Inside a hollow robot joint, this shaft ties a frameless motor's rotor to the reducer's input and to the brake. It turns at up to 2,000 rpm. 400 are needed a year.

Datum: the end face of the reducer's input stub. Distances run away from the reducer.
- Stub: 54 mm across, six M4 threads on a 45 mm circle. It must be centred.
- Rotor: bore 72 mm, from 1.5 to 20.5 mm.
- Ball bearing 25 x 37 x 7: from 24.5 to 31.5 mm.
- Brake hub, steel, bore 23.02 mm to H7: from 31.5 to 53 mm. A second bearing fills its last 4 mm.
- A 19 mm tube, turning slowly, passes through the middle and must not be touched.
- Torque: 4.1 N m peak from the motor, 2.5 N m from the brake.
- Dry and closed in.

Every seat shares one axis, so the shaft is turned from bar and then only drilled. Aluminium keeps the inertia at 2,000 rpm low.

A recess of 54.02 mm, 2.5 mm deep, centres the shaft on the stub. Six 4.5 mm holes run through a 15 mm thick disc to the stub's threads. The disc's rim, 71.96 mm across, leaves 0.04 mm for bonding the rotor, which stops against a 76 mm collar. The rotor overhangs the disc by 5.5 mm, and the screw heads lie in that space.

A 27 mm shoulder sets the bearing on its 25 mm journal. The tail behind it is 23.07 mm, for a press fit in the brake hub, and ends 1 mm short of the second bearing.

The 20 mm bore clears the tube by 0.5 mm all round and leaves a tail wall of 1.5 mm. Braking shears that wall by about 2 MPa. The press fit's 0.05 mm can add at most about 150 MPa, against a yield near 500 for 7075-T6.

CAD program (build123d, mm):

```python
"""Rotor shaft 32. The stub's end face, the brief's datum, lies at z = -39.5; distances away from the reducer run along -Z."""

import math
from dataclasses import dataclass
from build123d import *

CLEAR = {2.5: 2.9, 3: 3.4, 4: 4.5, 5: 5.5, 6: 6.6, 8: 9, 10: 11}  # ISO 273, medium
GLUE_GAP = 0.04  # a bonded seat is so much smaller across than the bore that goes over it
TIGHT = 0.05  # of a brake hub on its shaft: about one and a half times the bands of js6 and H7 together


@dataclass(frozen=True)
class Holes:
    """Like holes, drilled into a face whose normal points out of the piece."""

    face: Plane
    spots: list
    d: float
    depth: float
    thread: float = 0  # size of the tap
    tapped: float = 0  # its depth
    sink: float = 0  # diameter of a countersink
    reamed: bool = False

    def places(self, lift=0):
        return [self.face.location * Pos(x, y, lift) for x, y in self.spots]


def polar(radius, angle):
    return radius * math.cos(math.radians(angle)), radius * math.sin(math.radians(angle))


def circle_of(diameter, count, start=None):
    """Spots on a bolt circle; unless told otherwise they straddle the X axis."""
    return [polar(diameter / 2, (180 / count if start is None else start) + 360 * k / count) for k in range(count)]


def turned(outline, at=Plane.XY):
    """The solid that an outline of (radius, height) sweeps about the plane's normal."""
    with BuildPart() as solid:
        with BuildSketch(Plane.XZ):
            with BuildLine():
                Polyline(*outline, close=True)
            make_face()
        revolve(axis=Axis.Z)
    return at.location * solid.part


def drills(*patterns):
    """The solids that these hole patterns take away."""
    tools = []
    for h in patterns:
        if h.thread:
            mouth = [(h.thread / 2, 0), (h.thread / 2, -h.tapped), (h.d / 2, -h.tapped)]
        elif h.sink:
            mouth = [(h.sink / 2, 0), (h.d / 2, (h.d - h.sink) / 2)]
        else:
            mouth = [(h.d / 2, 0)]
        tool = turned([(0, 0), *mouth, (h.d / 2, -h.depth), (0, -h.depth)])
        tools += [place * tool for place in h.places()]
    return tools


def top(z):
    return Plane.XY.offset(z)


BEARING_W, TUBE_BEARING_W = 7, 4  # 6804 and 6805 on the rotor shaft, 6701 and 6703 on the cable tube
BEARING_LIP = 1.2
CASE_BACK = 7  # thickness of the case's rear wall
PILOT = 3  # the tube hub stands so deep in the reducer's output, and so high in the torque sensor
RING_T = 2.5  # an encoder ring's hub
BOARD_T = 1.6
TUBE_WALL = 2
GROMMET_T = 2
BRIDGE_H = 6  # the cable bridge over a drive board


@dataclass(frozen=True)
class Module:
    """One size of joint. The output looks along +Z; the reducer's flange lies on z = 0. The motor's leads leave on the +X side."""

    size: int
    flange_d: float  # the reducer
    flange_t: float
    circle: float
    screws: int
    screw: float
    body_d: float
    body_depth: float
    out_z: float
    out_d: float
    out_circle: float
    shaft_d: float
    bore: float
    stub: float
    stub_d: float
    stub_circle: float
    stub_screw: float
    stator_d: float  # the motor
    stack: float
    coil: float
    gap_d: float
    rotor_bore: float
    rim: float
    slots: int
    case_d: float  # the case and what turns in it
    case_flange: float
    grip: float
    tail_d: float
    bearing_d: float
    tube_d: float
    lead_hole: float
    brake_d: float
    brake_h: float
    lever_angle: float  # the brake's hand release, seen from the board
    lever_r: float
    lever_w: float
    post_r: float
    board_d: float
    sensor_t: float  # the torque sensor and its seat
    spoke_w: float
    rim_screws: int
    seat_t: float

    input_z = property(lambda m: -m.body_depth - m.stub)
    rotor_top = property(lambda m: m.input_z - 1.5)
    stack_low = property(lambda m: m.rotor_top - 2 - m.stack)
    wall_z = property(lambda m: m.stack_low - m.coil - 1.5)
    back_z = property(lambda m: m.wall_z - CASE_BACK)
    bearing_z = property(lambda m: m.back_z + BEARING_LIP + 0.3)  # clear of the lip: the shaft sets where the outer ring is bonded
    ring_z = property(lambda m: m.back_z - m.brake_h - 0.5)
    hub_end = property(lambda m: m.ring_z - RING_T)  # of the brake hub, and of the tube's bearing in it
    hub_bore = property(lambda m: m.tail_d - 2)
    hub_flats = property(lambda m: m.tail_d + 3)
    ring_bore = property(lambda m: m.tail_d + 1)
    journal_d = property(lambda m: m.tube_d - 2)
    tube_bore = property(lambda m: m.tube_d - 2 * TUBE_WALL)
    post_h = property(lambda m: m.brake_h + 8)
    board_z = property(lambda m: m.back_z - m.post_h)
    tube_tip = property(lambda m: m.board_z - BOARD_T - 1)
    bridge_z = property(lambda m: m.board_z - BOARD_T - BRIDGE_H - GROMMET_T)
    coil_room = property(lambda m: m.stator_d - 2 * (m.rim - 1))
    lead_r = property(lambda m: (m.coil_room - m.lead_hole) / 2 - 0.2)
    pilot_d = property(lambda m: m.shaft_d + 5)
    mouth_z = property(lambda m: m.out_z + PILOT)  # of the cable tube and its hub
    sensor_d = property(lambda m: m.flange_d - 1)
    sensor_top = property(lambda m: m.out_z + m.sensor_t)
    window_r = property(lambda m: (m.out_d + 2 + m.case_d) / 4)
    window_w = property(lambda m: (m.case_d - m.out_d - 2) / 2)
    hub_dowel = property(lambda m: (m.out_circle / 2, 0))
    rim_dowel = property(lambda m: (-m.circle / 2, 0))  # in sensor and case alike: at a joint's zero both lie in one plane with its axis


LARGE = Module(
    size=32, flange_d=147, flange_t=11, circle=132, screws=12, screw=5, body_d=115, body_depth=32.5, out_z=25, out_d=97, out_circle=72,
    shaft_d=44, bore=36, stub=7, stub_d=54, stub_circle=45, stub_screw=4,
    stator_d=110, stack=15, coil=6, gap_d=85, rotor_bore=72, rim=2.5, slots=24,
    case_d=120, case_flange=5, grip=15, tail_d=25, bearing_d=37, tube_d=19, lead_hole=9, brake_d=70, brake_h=17, post_r=39, board_d=90,
    lever_angle=90, lever_r=52, lever_w=10, sensor_t=9, spoke_w=2.2, rim_screws=8, seat_t=11,
)


def shaft_outlines(m):
    """The rotor shaft's outside from the tail, and its inside from the collar."""
    c, hub, journal, seat = 0.3, (m.hub_bore + 0.02 + TIGHT) / 2, (m.tail_d + 0.01) / 2, (m.rotor_bore - GLUE_GAP) / 2
    end, heads, front, bore = m.hub_end + TUBE_BEARING_W + 1, m.input_z - m.grip, m.input_z + 2.5, (m.tube_d + 1) / 2
    outside = [
        (hub - c, end), (hub, end + c), (hub, m.bearing_z + c), (journal - c, m.bearing_z + c), (journal, m.bearing_z + 2 * c),
        (journal, m.bearing_z + BEARING_W), (m.tail_d / 2 + 1, m.bearing_z + BEARING_W), (m.tail_d / 2 + 1, heads),
        (seat - c, heads), (seat, heads + c), (seat, m.rotor_top), (m.rotor_bore / 2 + 2, m.rotor_top), (m.rotor_bore / 2 + 2, front),
    ]
    recess = (m.stub_d + 0.02) / 2
    return outside, [(recess + c, front), (recess, front - c), (recess, m.input_z), (bore, m.input_z), (bore, end)]


def shaft_holes(m):
    return Holes(top(m.input_z), circle_of(m.stub_circle, 6), CLEAR[m.stub_screw], m.grip)


m = LARGE

outside, inside = shaft_outlines(m)
with BuildPart() as shaft:
    add(turned(outside + inside))
    add(drills(shaft_holes(m)), mode=Mode.SUBTRACT)

result = shaft.part
```
